- Job: surrounds four propellers, holds the battery and forms the feet of a small quadcopter.
- Datum: ground under the centre, x forward, y left, z up, mm.
- Propellers: 50.8 over the tips, axes at x, y ±31.8, tips between z 18.5 and 20.5.
- Chassis posts: 5.2 round, 29.4 out on both axes, ending at z 25.6 with a 3.4 × 0.5 spigot round an M2 screw hole.
- Battery: 60 × 18 × 12 to 13 high, slid in from behind, centred at x 1.6. Foam blocks 10 × 8 × 10 high, 16.1 ahead of and behind that centre, must be squeezed 25 to 35%.
- Two 2 mm power leads pass beside the rear post, under a chassis face at z 26.5. A 1 mm aerial leaves to the right. A USB plug enters from below at x 1.6.
- Load: a 25 N knock from any side.
- Dry use; 20,000 a year.

The rings set everything else. A bore of 53.8 leaves 1.5 mm to the blade tips, and the inlet flares to 62.6 outside, so neighbouring rings stand 1 mm apart. Each wall is 1.5 thick at its foot and 5.5 deep. Pairs of ribs as deep as the rings tie them to the posts. I estimate that a 25 N knock still uses up nearly the whole tip gap, which needs a test.

Glass-filled nylon is moulded with the parting at the ring lips, z 22.6.

The battery loops are 18.4 wide inside, with floors 1.4 thick that carry a 30° lead-in at the rear. The foam sits in pockets at z 20.9: a 12 mm pack on the floor leaves it 7.5 of its 10 mm. One front rib runs down to z 11.4 and stops the pack.

Two saddles end 1.7 under the chassis face and pinch the 2 mm leads. Each ends with its nearest corner 27.0 from the propeller's axis, just clear of the ring's 26.9 bore radius, and still carries the lead. With 0.4 mm more length that corner would stand 0.2 inside the bore and leave the blade tips only 1.3 mm instead of 1.5. Notches in the right ribs hold the aerial.

CAD program (CadQuery, mm):

```python
"""Guard."""

import cadquery as cq
from math import cos, radians, sin, sqrt, tan

DRAFT = 0.7
SLOPE = tan(radians(DRAFT))
SIDES = (1, -1)
WHEELBASE = 90
ARM = WHEELBASE / 2 / sqrt(2)
M2_CLEAR = 2.4
BUTTON = (3.5, 1.3)
HEAD_PLAY = 0.1
RING_BORE, RING_LIP, RING_WALL = 53.8, 62.6, 1.5
RING_Z0, THROAT_Z, LIP_Z, RING_Z1 = 18.2, 19.7, 22.6, 23.7
BRIDGE_AT, BRIDGE_T, BRIDGE_TOP, BRIDGE_BLENDS = 54.9, 1.8, 23.5, {1: 8, -1: 1}  # blends: outside and inside
NOTCH = [(21.6, RING_Z0), (16.6, 20.1)]  # width and height of its foot and its top
POST_AT = 29.4
POST_D = 5.2
POST_SEAT = 22
POST_SEAM = 25.6
RIB_T, RIB_L, POST_RIBS = 1.4, 21, 5.6  # two ribs tie each post to the full depth of its rings
SPIGOT_D = 3.4
SPIGOT_H = 0.5
SPIGOT_PLAY = 0.2
LOOP_XS, LOOP_W, LOOP_T, LOOP_OUT = (8.1, -5), 5, 1.4, 10.6  # 18.4 wide inside, for a 2S 500 to 550 mAh pack
LOOP_RAMP, PACK_X = 0.9, sum(LOOP_XS) / 2  # a 30 degree lead-in on each floor, for the pack that comes from behind
PACK_STOP = [(6, RING_Z0), (4.6, 11.4)]  # the front post's outer rib runs down to stop a 60 mm pack
SHELF_XS, SHELF_Z = (PACK_X + 16.1, PACK_X - 16.1), 20.9  # two pockets with foam
FOAM = (10, 8, 10)
AERIAL_GRIP = [(1.2, RING_Z0), (0.7, 19.6)]  # notches in the right post's ribs
SADDLE_END, LEAD_GRIP = (27.1, 4.75), 1.7  # two saddles that pinch the battery leads against the frame, and end clear of the rings' bores
FRAME_PARTING = 32
FOOT_Z = 26.5
CROSS_T = 1.4


def drafted_section(middle, thick, parting, z0, z1):
    """Corners of an upright web's section, thickest at the parting."""
    half = [(thick / 2 - SLOPE * abs(z - parting), z) for z in sorted({z0, parting, z1})]
    return [*((middle + h, z) for h, z in half), *((middle - h, z) for h, z in reversed(half))]


def web(start, end, thick, outline, parting=FRAME_PARTING):
    """A drafted upright web from start to end in plan; its outline is (share of the length, z)."""
    origin, up = cq.Vector(*start), cq.Vector(0, 0, 1)
    along = cq.Vector(*end) - origin
    side = cq.Plane(origin, along, along.cross(up))
    across = cq.Plane(origin, up.cross(along), along)
    heights = [z for _, z in outline]
    section = (
        cq.Workplane(across)
        .polyline(drafted_section(0, thick, parting, min(heights) - 1, max(heights) + 1))
        .close()
        .extrude(2 * along.Length, both=True)
    )
    return (
        cq.Workplane(side)
        .polyline([(share * along.Length, z) for share, z in outline])
        .close()
        .extrude(thick, both=True)
        .intersect(section)
    )


def turned(point, angle):
    """A point of the plan turned about z."""
    x, y = point
    c, s = cos(radians(angle)), sin(radians(angle))
    return (x * c - y * s, x * s + y * c)


POSTS = [turned((POST_AT, 0), a) for a in range(0, 360, 90)]


def ring_curve(share):
    """The bell mouth from foot to lip: share 0 is its inner face, 1 its outer."""
    r0, r1 = RING_BORE / 2 + share * RING_WALL, RING_LIP / 2 - 0.5 * (1 - share)
    top = RING_Z1 + share * (LIP_Z - RING_Z1)
    return [(r0, RING_Z0), (r0 + 0.05, THROAT_Z), (r0 + 0.34 * (r1 - r0), THROAT_Z + 0.64 * (top - THROAT_Z)), (r1, top)]


def ring_funnel():
    """All that lies inside the middle of a ring's wall."""
    foot, throat, belly, lip = ring_curve(0.5)
    return (
        cq.Workplane("XZ")
        .polyline([lip, (lip[0], RING_Z1 + 3), (0, RING_Z1 + 3), (0, RING_Z0 - 4), (foot[0], RING_Z0 - 4), foot, throat])
        .threePointArc(belly, lip)
        .close()
        .revolve(360, (0, 0, 0), (0, 1, 0))
    )


def guard_ring():
    inner, outer = ring_curve(0), ring_curve(1)
    return (
        cq.Workplane("XZ")
        .polyline([inner[1], inner[0], outer[0], outer[1]])
        .threePointArc(outer[2], outer[3])
        .lineTo(outer[3][0] - 0.1, RING_Z1)
        .lineTo(*inner[3])
        .threePointArc(inner[2], inner[1])
        .close()
        .revolve(360, (0, 0, 0), (0, 1, 0))
    )


def loop_block(x, inset, top):
    """A battery loop filled in, that far inside its outer face."""
    section = (
        cq.Workplane("XZ")
        .polyline(drafted_section(x, LOOP_W + 0.4, RING_Z1 + 1, -1, RING_Z1 + 1))
        .close()
        .extrude(ARM, both=True)
    )
    return (
        cq.Workplane("YZ", origin=(x, 0, 0))
        .polyline([(s * (LOOP_OUT - inset + SLOPE * z), z) for s, z in ((1, inset), (1, top), (-1, top), (-1, inset))])
        .close()
        .extrude(LOOP_W, both=True)
        .faces("<Z")
        .edges("|X")
        .fillet(0.4 if inset else 1.2)
        .intersect(section)
    )


def guard_rib(middle, angle, length, thick, step=()):
    """A rib as deep as the rings, square to that angle; step notches or lengthens the middle of its foot."""
    start, end = [turned((middle, s * length / 2), angle) for s in (-1, 1)]
    foot = [(0.5 + s * width / 2 / length, z) for s in SIDES for width, z in step[::s]]
    return web(start, end, thick, [(0, RING_Z0), (0, BRIDGE_TOP), (1, BRIDGE_TOP), (1, RING_Z0), *foot], LIP_Z)


def bridge_blends():
    """The rounds between the left bridge and the lips of its two rings."""
    plan = cq.Workplane("XY", origin=(0, 0, LIP_Z))
    height = BRIDGE_TOP - LIP_Z
    blends = cq.Workplane("XY")
    for side, r in BRIDGE_BLENDS.items():
        y = BRIDGE_AT + side * (BRIDGE_T / 2 - 0.05 + r)
        x = ARM - sqrt((RING_LIP / 2 - 0.15 + r) ** 2 - (y - ARM) ** 2)
        corners = [(x, y), (x, BRIDGE_AT), (ARM, BRIDGE_AT), (ARM, ARM)] if side < 0 else [(x, y), (x, BRIDGE_AT), (ARM, ARM)]
        round_off = cq.Workplane("XY", origin=(x, y, LIP_Z)).circle(r).extrude(height)
        one = cq.Workplane(plan.plane).polyline(corners).close().extrude(height).cut(round_off)
        blends = blends.union(one)
    return blends.mirror("YZ", union=True)


def make_guard():
    span = 2 * ARM
    saddle = [(0, THROAT_Z), (0, FOOT_Z - LEAD_GRIP), (1, FOOT_Z - LEAD_GRIP), (1, THROAT_Z)]
    steps = {(0, 1): PACK_STOP, (270, 1): AERIAL_GRIP, (270, -1): AERIAL_GRIP}
    guard = cq.Workplane("XY")
    for a in range(0, 360, 90):
        guard = guard.union(guard_rib(BRIDGE_AT, a, span, BRIDGE_T, NOTCH))
        for s in SIDES:
            guard = guard.union(guard_rib(POST_AT + s * POST_RIBS / 2, a, RIB_L, RIB_T, steps.get((a, s), ())))
    blends = bridge_blends()
    for a in range(0, 360, 90):
        guard = guard.union(blends.rotate((0, 0, 0), (0, 0, 1), a))
    guard = guard.union(
        cq.Workplane("XY", origin=(0, 0, POST_SEAT - 0.4))
        .polarArray(POST_AT, 0, 360, 4)
        .rect(POST_RIBS, RIB_L)
        .extrude(BRIDGE_TOP - POST_SEAT + 0.4)
    )
    # two ribs carry the loops, and two stand round each shelf
    for s in SIDES:
        guard = guard.union(guard_rib(LOOP_OUT + SLOPE * RING_Z0 - LOOP_T / 2, 90 * s, span, LOOP_T + 0.4))
        for x in SHELF_XS:
            guard = guard.union(guard_rib(x + s * (FOAM[0] + RIB_T) / 2, 0, RIB_L, RIB_T))
    guard = guard.union(
        cq.Workplane("XY", origin=(0, 0, SHELF_Z))
        .pushPoints([(x, 0) for x in SHELF_XS])
        .rect(FOAM[0] + RIB_T, RIB_L)
        .extrude(LIP_Z - SHELF_Z)
    )
    funnel, ring = ring_funnel(), guard_ring()
    for tool, combine in ((funnel, cq.Workplane.cut), (ring, cq.Workplane.union)):
        for a in range(45, 360, 90):
            guard = combine(guard, tool.translate((WHEELBASE / 2, 0, 0)).rotate((0, 0, 0), (0, 0, 1), a))
    for x, y in POSTS:
        post = cq.Solid.makeCone(POST_D / 2 + 0.05, POST_D / 2, POST_SEAM - POST_SEAT, cq.Vector(x, y, POST_SEAT))
        guard = guard.union(cq.Workplane(obj=post))
    for s in SIDES:
        guard = guard.union(
            web((-POST_AT + 0.5, s * 1.8), (-SADDLE_END[0], s * SADDLE_END[1]), CROSS_T, saddle, THROAT_Z)
            .intersect(funnel.translate((-ARM, s * ARM, 0)))
        )
    for x in LOOP_XS:
        guard = guard.union(loop_block(x, 0, RING_Z0 + 1))
        guard = guard.cut(loop_block(x, LOOP_T, RING_Z1 + 0.5))
    for x in LOOP_XS:
        guard = guard.cut(
            cq.Workplane("XZ", origin=(x - LOOP_W / 2, 0, LOOP_T))
            .polyline([(0, 0), (0, -LOOP_RAMP), (LOOP_RAMP / tan(radians(30)), 0)])
            .close()
            .extrude(LOOP_OUT - LOOP_T - 0.4, both=True)
        )
    guard = (
        guard.copyWorkplane(cq.Workplane("XY", origin=(0, 0, POST_SEAM)))
        .pushPoints(POSTS)
        .cboreHole(M2_CLEAR, SPIGOT_D + 2 * SPIGOT_PLAY, SPIGOT_H + SPIGOT_PLAY, POST_SEAM - POST_SEAT)
    )
    return guard.cut(
        cq.Workplane("XY", origin=(0, 0, RING_Z0))
        .pushPoints(POSTS)
        .circle(BUTTON[0] / 2 + 2 * HEAD_PLAY)
        .extrude(POST_SEAT - RING_Z0)
    )


result = make_guard()
```
